A small connecting rod in a dancing toy: it turns the motion of a crank into the swing of an arm.

- Datum: distance from the toy's middle plane, in mm.
- Both pins are plastic, 4.6 thick, and 37.5 apart.
- At the arm's end the rod lies between a screw head at 20.75 and the arm's lever at 23.25.
- At the crank's end it is slipped over the pin's free end, with no tool. A leg plate moves at 20.6, just inside it. The pin ends at 25, and a rib of the toy's shell at 24.3 keeps the rod on it.
- The crank makes 77 turns a minute; the rod rocks on the arm's pin and turns fully on the crank's.
- It pushes and pulls with up to 50 N, when a child holds the arm with the crank 20° from dead centre.
- Greased at assembly, never again.
- The toy needs one for each arm, 400,000 a year.

With 2.5 mm between screw head and lever, the rod can only be a flat strip. At 2.2 mm it keeps 0.15 mm free on either side at the arm and 0.3 mm from the leg plate.

Acetal runs on plastic pins with one greasing, and a flat shape without undercuts suits a simple two-part mould.

Both holes are 4.8 mm, 0.1 mm clear all round, so the rod can be fitted either way round and slips onto the crank pin by hand. The eyes are 7.6 mm across, which leaves 1.4 mm of wall beside each hole. At 50 N the two walls together see 50 / (2 x 1.4 x 2.2) = 8 MPa.

Pushing is the harder case for a thin strip. A width of 7 mm gives a buckling load of about 117 N over 37.5 mm, more than twice the load. The width is nearly that of the eyes, so the rod is close to a plain bar.

The part in CadQuery (millimetres):

```python
"""Arm link. x runs from the crank's pin to the arm's; z = 0 is the face toward the toy's middle plane, 20.9 from that plane.
A washer-head screw keeps it on the arm's lever. Its other eye is hooked over the long crank pin, and a rib of the toy's shell keeps it there."""

import cadquery as cq

FIT = 0.1
CRANK_PIN_D = 4.6
LINK_L = 37.5
LINK_T = 2.2
LINK_EYE_D = 7.6
LINK_W = 7

eyes = [(0, 0), (LINK_L, 0)]

link = (
    cq.Workplane("XY")
    .moveTo(LINK_L / 2, 0)
    .rect(LINK_L, LINK_W)
    .extrude(LINK_T)
    .pushPoints(eyes)
    .circle(LINK_EYE_D / 2)
    .extrude(LINK_T)
    .pushPoints(eyes)
    .circle(CRANK_PIN_D / 2 + FIT)
    .cutBlind(LINK_T)
)

result = link
```
